In a robot's wrist this part turns a drive through 90°, at up to 30 N m and 1,500 rpm, while a faster 17 mm shaft runs through its middle. Distances count from the point where the two gear axes cross: its mate has 22 teeth of module 4 at 20° and turns at the same speed; two 60 × 78 × 10 mm bearings carry this part from outside, at 54 to 64 mm and 88 to 98 mm; a seal lip for a 50 mm track runs between 113 and 121 mm; the drive arrives as a 30 mm keyed tube that ends at 97 mm. The inner shaft's own bearings are 17 × 40 × 12 mm at 46 mm and 17 × 35 × 10 mm at 84 mm, both held by this part. It runs in grease, and 200 are needed a year.

Gear, hub, bearing housing and seal track are one piece, so all of them run true to one axis.

- The 22 teeth are 12 mm wide with a short 0.8 addendum. At a mean radius of 39.8 mm, 30 N m gives 0.75 kN and about 50 MPa at the root. Wear decides the steel: 16MnCr5, case-hardened.
- Outside, a 65 mm shoulder stops the front bearing at 54 mm. The 60 mm seat carries both bearings, and a circlip groove at 98 mm holds the rear one. The hub then drops to 50 mm for the seal.
- Inside, the bore steps from 40 to 36, 35 and 30 mm. The first and third steps seat the inner shaft's bearings, and the second leaves room between them. The last takes the tube in a light press with an 8 mm keyway.

The blank is turned and broached and the teeth are milled. After hardening, bores, bearing seat and seal track are ground.

CAD program (CadQuery, mm):

```python
"""Large bevel gear."""

import math
import cadquery as cq

LEAD_IN = 0.8  # chamfer at the mouth of a seat
TIGHT = 0.012  # interference of a pressed seat, k5 or M6

MODULE, TEETH, FACE = 4, 22, 12
HUB = [(65, 54), (60 + TIGHT, 105), (50, 124)]  # steps (diameter, end)
BORE = [(40 - TIGHT, 58), (36, 84), (35 - TIGHT, 94), (30 - TIGHT, 124)]
ADDENDUM, DEDENDUM, PRESSURE_ANGLE, BEVEL_BACKLASH = 0.8, 1.0, 20, 0.06
KEY_WIDTH, KEY_HUB = 8, 2
CLIP_SEAT, CLIP_GROOVE, CLIP_SLOT = 60, 57, 2.15
HUB_CLIP = 98


def stepped(start, steps, edge):
    """The outline (radius, z) of steps (diameter, end) with both ends chamfered; a bore takes a negative edge."""
    points, z = [], start
    for d, end in steps:
        points += [(d / 2, z), (d / 2, end)]
        z = end
    first, last = points[0][0], points[-1][0]
    return [(first - edge, start), (first, start + abs(edge)), *points[1:-1], (last, z - abs(edge)), (last - edge, z)]


def half_gap(module, teeth, radius, backlash):
    """Half the angle, in radians, of the gap between two involute teeth at a radius. The gap is wider than the tooth by the backlash of the mesh."""
    pitch, pressure = module * teeth / 2, math.radians(PRESSURE_ANGLE)
    involute = lambda a: math.tan(a) - a
    return math.pi / 2 / teeth + backlash / 4 / pitch - involute(pressure) + involute(math.acos(min(pitch * math.cos(pressure) / radius, 1)))


def back_cone(height):
    """The point (radius, z) of a mitre gear's back cone at a height over the pitch line."""
    pitch = MODULE * TEETH / 2
    return pitch + height / math.sqrt(2), pitch - height / math.sqrt(2)


def bevel_flank():
    """One flank of the gap on +x, at the back cone, from root to tip."""
    teeth = TEETH * math.sqrt(2)
    pitch, points = MODULE * teeth / 2, []
    for h in (-DEDENDUM, -0.55, -0.2, 0.15, 0.5, ADDENDUM + 0.25):
        radius = pitch + h * MODULE
        angle = half_gap(MODULE, teeth, radius, BEVEL_BACKLASH)
        r, z = back_cone(radius * math.cos(angle) - pitch)
        points.append((r, radius * math.sin(angle), z))
    return points


# The blank, with its hub and bore
front = round(back_cone(0)[1] - FACE / math.sqrt(2), 1)
tip, back = back_cone(ADDENDUM * MODULE), back_cone(-DEDENDUM * MODULE - 1)
outside = [(tip[0] * front / tip[1], front), tip, back, (HUB[0][0] / 2, back[1]), *stepped(back[1], HUB, LEAD_IN)[2:]]
inside = stepped(front, BORE, -0.5)
blank = cq.Workplane("XZ").polyline(outside + inside[::-1]).close().revolve(360, (0, 0), (0, 1))

# The gaps between the teeth, which taper to the apex at the origin
flank = bevel_flank()
gap = flank + [(x, -y, z) for x, y, z in flank[::-1]]
cutter = cq.Solid.makeLoft(
    [cq.Wire.makePolygon([cq.Vector(*p) * scale for p in gap], close=True) for scale in (0.6, 1.1)],
    True,
)
gaps = cq.Workplane("XY").polarArray(0, 180 / TEETH, 360, TEETH).eachpoint(lambda loc: cutter.moved(loc))

hub_keyway = cq.Workplane("XY").box(BORE[-1][0] / 2 + KEY_HUB, KEY_WIDTH, BORE[-1][1], centered=(False, True, False))

circlip_groove = (
    cq.Workplane("XY")
    .workplane(offset=HUB_CLIP)
    .circle(CLIP_SEAT / 2 + 1)
    .circle(CLIP_GROOVE / 2)
    .extrude(CLIP_SLOT)
)

result = blank.cut(gaps).cut(hub_keyway).cut(circlip_groove)
```
